The chassis is floor and side walls of a pump controller, 395 long, 200 wide; it carries 9 kg. x runs from the front edge, y from the centreline, z from the underside; mm.

Floor: power supply, M4 from below, 120×80 about (103,−21.5); heat sink, standing on the floor, M3, 120×54 about (147,63.5); brake resistor, M4, 150×30 about (308,−3), seats z 12; service board, M3, 96×7.5 about (62.5,−86.7), seats z 6; filter, duct, fan bracket, M3: (235/301,−81), (255/360,−58.5/52.5), (17.3,51.5/75.5); feet, M4, (50/320,±80); rear panel, M4, (385,−35/29); earths, M4, (341,±90), (213,−52/−13), (262,86); cable tie (338,70).

Walls, M4 (x,z): (25/145/265/385,82.5), (385,11), (9,30); the front's screws, at x 9, and the shelf's, at x 25 to 265, also earth both and the cover. Wall at −y: D-sub 25 at (76.5,14), plate screws x 34, 119. Cover edge z 91.5.

Feet off, nothing below z 0. Air: 70 cm² through the walls' front half. 1,500 yearly.

Floor and walls are one U of 1.21 mm DC01 steel, punched flat, folded and powder coated, so every fixing is placed in one punching run. The self-clinching parts are pressed in before the coat. It is masked off their threads and, 8 mm across, under the heads of the front's and the shelf's screws in the walls: these screws earth the front, the shelf and the cover, and need bare steel. The walls stand 91 mm high and leave 0.5 mm to the cover's edge.

Air enters through 117 slots of 19 x 4 mm, 85 cm² in all. The webs between them are at least 2.5 mm, twice the sheet. The wall with the D-sub gives up 15 slots to a 75 x 14 mm opening.

Nothing may show below the floor. The power supply therefore stands on four dimples 3.5 mm high, whose hollows take in M4 pan heads of 3.1 mm. The two rear-panel screws get countersinks. The other floor fixings are round holes for self-clinching standoffs, studs and nuts, which finish flush underneath. A small bridge pressed up from the floor takes the cable tie.

The model, in FreeCAD:

```python
"""Chassis, its underside on z = 0. Places in height among the constants count from the table, BASE_Z below it."""

import FreeCAD as App
import Part
from FreeCAD import Vector

LENGTH, WIDTH = 395, 200
BASE_Z = 12
SEAM_Z = 103
T = 1.21
BEND_R = 1.2
FLOOR_Z = BASE_Z + T
CLEAR = {3: 3.4, 4: 4.5}  # clearance holes by thread
CLINCH = {3: 4.2, 4: 5.4}  # holes for self-clinching nuts and standoffs by thread
SIDES = (-1, 1)
SUNK_HEAD, SUNK_HOLE = 7.5, 5.9  # countersink for M4 after DIN 965
SHELF_XS = (25, 145, 265)
REAR_X = 385
LOWER_Z = 94.5
SHELF_SCREWS = [(x, LOWER_Z) for x in SHELF_XS]
REAR_SCREWS = [(REAR_X, LOWER_Z), (REAR_X, 23)]
FRONT_SCREWS = [(9, 42)]
FEET = [(x, side * 80) for x in (50, 320) for side in SIDES]
SLOT_L, SLOT_W, SLOT_PITCH = 19, 4, 7
SIDE_SLOT_XS = [22.5 + SLOT_PITCH * k for k in range(22)]
SIDE_SLOT_ZS = [29.5 + 21.5 * k for k in range(3)]
PORT_X, PORT_Z, PORT = 76.5, 26, (75, 14)
PORT_RECESS = 5  # of the socket's flange; a mated plug's flange stays 6.1 off it (IEC 60807-3), so its hood clears the wall
PORT_SCREW_PITCH = 85
PORT_SCREWS = [(PORT_X + side * PORT_SCREW_PITCH / 2, PORT_Z) for side in SIDES]
SIDE_SLOTS = {side: [(x, z) for z in SIDE_SLOT_ZS for x in SIDE_SLOT_XS
                     if side > 0 or z > SIDE_SLOT_ZS[0] or x not in SIDE_SLOT_XS[1:16]] for side in SIDES}
WALL_HOLES = {1: SHELF_SCREWS + REAR_SCREWS + FRONT_SCREWS, -1: SHELF_SCREWS + REAR_SCREWS + FRONT_SCREWS + PORT_SCREWS}


def corners(centre, a, b):
    """A pattern of four holes."""
    return [(centre[0] + i * a / 2, centre[1] + j * b / 2) for i in SIDES for j in SIDES]


PANEL_T = 2.28
TAB_SCREWS = [(REAR_X, -35), (REAR_X, 29)]  # floor tabs take the pull of the cables
DSUB_FLANGE_T = 0.8
SUPPLY_AT = (103, -21.5)
SUPPLY_PITCH = (120, 80)
DIMPLE_D, DIMPLE_H = 11, 3.5  # the supply stands on dimples, which take in the heads of its screws
FILTER_AT = (268, -81)
FILTER_PITCH = 66
EARTH_STUDS = [(341, -90), (213, -52), (213, -13), (262, 86), (341, 90)]  # mains, supply, 0 V, pump, rear panel
BRIDGE, FLOOR_BRIDGE = (20, 5, 3.5), (338, 70)  # for cable ties
SUPPLY_SCREWS = corners(SUPPLY_AT, *SUPPLY_PITCH)
FILTER_STUDS = [(FILTER_AT[0] + side * FILTER_PITCH / 2, FILTER_AT[1]) for side in SIDES]
RESISTOR_AT = (308, -3)
RESISTOR_PITCH = (150, 30)
RESISTOR_POST_D = 7.1
RESISTOR_POSTS = corners(RESISTOR_AT, *RESISTOR_PITCH)
DUCT_W = 96
DUCT_STUD_XS = (255, 360)
STAND_H = 71
STAND_HOLE = 7.5
DUCT_PLACE = Vector(0, RESISTOR_AT[1], FLOOR_Z + STAND_H - T)
DUCT_HOLES = [(x, side * (DUCT_W / 2 + STAND_HOLE)) for x in DUCT_STUD_XS for side in SIDES]
SINK_AT = (147, 63.5)
FIN_PITCH = 9
SINK_HOLES = corners((0, 0), 120, 6 * FIN_PITCH)
SINK_FAN_X = 26
BRACKET_PLACE = Vector(SINK_FAN_X, SINK_AT[1], FLOOR_Z)
BRACKET_HOLES = (-12, 12)
SHORT_POST = 6
SERVICE, SERVICE_HOLES, SERVICE_SOCKET_X = (104, 15), corners((0, 0), 96, 7.5), 14
SERVICE_PLACE = Vector(PORT_X - SERVICE_SOCKET_X, PORT_RECESS + DSUB_FLANGE_T + (SERVICE[1] - WIDTH) / 2, BASE_Z + SHORT_POST)


def shifted(centre, points):
    x, y = centre[0], centre[1]
    return [(x + u, y + v) for u, v in points]


SERVICE_POSTS = shifted(SERVICE_PLACE, SERVICE_HOLES)
SINK_POSTS = shifted(SINK_AT, SINK_HOLES)
STAND_STUDS = shifted(DUCT_PLACE, DUCT_HOLES) + shifted(BRACKET_PLACE, [(-T - STAND_HOLE, y) for y in BRACKET_HOLES])
FLOOR_STUDS = STAND_STUDS + FILTER_STUDS


def holes(d, places):
    """Through the floor and its dimples."""
    return [Part.makeCylinder(d / 2, 2 * (DIMPLE_H + T), Vector(x, y, -T)) for x, y in places]


def countersinks(places):
    """From the underside."""
    sinks = [Part.makeCone(SUNK_HEAD / 2, SUNK_HOLE / 2, (SUNK_HEAD - SUNK_HOLE) / 2, Vector(x, y, 0)) for x, y in places]
    return sinks + holes(SUNK_HOLE, places)


def rounded_box(length, width, height, z, radius):
    """A box along x with its two long lower edges rounded."""
    box = Part.makeBox(length, width, height, Vector(0, -width / 2, z))
    edges = [e for e in box.Edges
             if abs(e.CenterOfMass.z - z) < 1e-6 and abs(e.CenterOfMass.x - length / 2) < 1e-6]
    return box.makeFillet(radius, edges)


def channel(length, width, height):
    """Sheet bent to a U along x, its underside on z = 0."""
    outside = rounded_box(length, width, height, 0, BEND_R + T)
    inside = rounded_box(length, width - 2 * T, height, T, BEND_R)
    return outside.cut(inside)


def slot():
    """An upright slot's cutter, centred on the origin, through a wall across y."""
    r, h, y = SLOT_W / 2, (SLOT_L - SLOT_W) / 2, -2 * T
    a, b, c, d = Vector(-r, y, -h), Vector(-r, y, h), Vector(r, y, h), Vector(r, y, -h)
    outline = Part.Wire([
        Part.LineSegment(a, b).toShape(),
        Part.Arc(b, Vector(0, y, SLOT_L / 2), c).toShape(),
        Part.LineSegment(c, d).toShape(),
        Part.Arc(d, Vector(0, y, -SLOT_L / 2), a).toShape(),
    ])
    return Part.Face(outline).extrude(Vector(0, 4 * T, 0))


def bridge():
    span, band, rise = BRIDGE
    points = [(-span / 2, 0), (span / 2, 0), (span / 2 - rise, rise), (rise - span / 2, rise), (-span / 2, 0)]
    outline = Part.makePolygon([Vector(x, -band / 2, z) for x, z in points])
    return Part.Face(outline).extrude(Vector(0, band, 0))


def dimple():
    return Part.makeCone(DIMPLE_D / 2 + DIMPLE_H, DIMPLE_D / 2, DIMPLE_H)


def raise_forms(sheet, form, places):
    """Each place lies on the face from which the form rises."""
    sheet = sheet.fuse([form.translated(Vector(x, y, z)) for x, y, z in places]).removeSplitter()
    return sheet.cut([form.translated(Vector(x, y, z - T)) for x, y, z in places])


chassis = channel(LENGTH, WIDTH, SEAM_Z - BASE_Z)

wall_cuts = []
side_slot = slot()
for side in SIDES:
    y = side * WIDTH / 2
    wall_cuts += [side_slot.translated(Vector(x, y, z - BASE_Z)) for x, z in SIDE_SLOTS[side]]
    wall_cuts += [Part.makeCylinder(CLEAR[4] / 2, 4 * T, Vector(x, y - 2 * T, z - BASE_Z), Vector(0, 1, 0))
                  for x, z in WALL_HOLES[side]]
wall_cuts.append(Part.makeBox(PORT[0], 2 * PANEL_T, PORT[1],
                              Vector(PORT_X - PORT[0] / 2, -WIDTH / 2 - PANEL_T, PORT_Z - BASE_Z - PORT[1] / 2)))
chassis = chassis.cut(wall_cuts)

chassis = raise_forms(chassis, bridge(), [(*FLOOR_BRIDGE, T)])
chassis = raise_forms(chassis, dimple(), [(x, y, T) for x, y in SUPPLY_SCREWS])

floor_cuts = holes(CLEAR[4], SUPPLY_SCREWS)
floor_cuts += countersinks(TAB_SCREWS)
floor_cuts += holes(CLINCH[3], SERVICE_POSTS + SINK_POSTS)
floor_cuts += holes(RESISTOR_POST_D, RESISTOR_POSTS)
floor_cuts += holes(3, FLOOR_STUDS)
floor_cuts += holes(4, EARTH_STUDS)
floor_cuts += holes(CLINCH[4], FEET)
chassis = chassis.cut(floor_cuts)

result = chassis.removeSplitter()
Part.show(result)
```
